- The one pin that ties a piston rod to both fingers of an air gripper.
- Sits across the rod's forked end: 4.8 mm over the ears, 3.1 mm between them, holes reamed to 2.0 mm.
- Carries two rollers side by side between the ears, each 1.5 mm wide with a 2.05 mm bore. They rock through 20°.
- Load 47 N in all, shared by the rollers, and reversing with each stroke.
- Must go in from one side, stay in without tools or care, and come out for service.
- Room: 12 mm along the pin, centred on the rod.
- 20,000 a year, greased.

The rollers wear on this pin, so it is 420, turned, hardened and ground on the shank. At 1.99 mm it is a push fit in the ears and leaves the rollers 0.06 mm.

Each roller's 23.5 N acts about 1.2 mm from the middle of its ear. That is 28 N mm on a section modulus of 0.77 mm³, or 36 MPa, so the diameter is ample.

A 2.6 mm head, 0.5 thick, stops it on one side. On the other a groove, 1.5 mm across and 0.5 wide, takes a stock E-ring, which comes off for service. The length between head and groove is 4.9 mm, 0.1 more than the rod. A 0.3 mm chamfer leads the end through both rollers.

CAD program (CadQuery, mm):

```python
"""Centre pin, along z from the underside of its head; the rod's middle is at z = 2.45."""

import cadquery as cq

PIN_D, PIN_HEAD_D, PIN_HEAD_T, PIN_HEAD_CHAMFER = 2.0, 2.6, 0.5, 0.3
PIN_GRIP, PIN_GROOVE_D, PIN_END, PIN_CHAMFER = 4.9, 1.5, 0.8, 0.3  # groove for DIN 6799 1.5
PIN_GROOVE_W = 0.5  # the narrowest blade, 0.05 over the standard's groove
PIN_PLAY = 0.01  # a push fit in the reamed ears
PIN_L = PIN_GRIP + PIN_GROOVE_W + PIN_END

shank = PIN_D - PIN_PLAY
result = (
    cq.Workplane("XY", origin=(0, 0, -PIN_HEAD_T))
    .circle(PIN_HEAD_D / 2)
    .extrude(PIN_HEAD_T)
    .faces("<Z")
    .chamfer(PIN_HEAD_CHAMFER)
    .faces(">Z")
    .workplane()
    .circle(shank / 2)
    .extrude(PIN_GRIP)
    .faces(">Z")
    .workplane()
    .circle(PIN_GROOVE_D / 2)
    .extrude(PIN_GROOVE_W)
    .faces(">Z")
    .workplane()
    .circle(shank / 2)
    .extrude(PIN_END)
    .faces(">Z")
    .chamfer(PIN_CHAMFER)
)
```
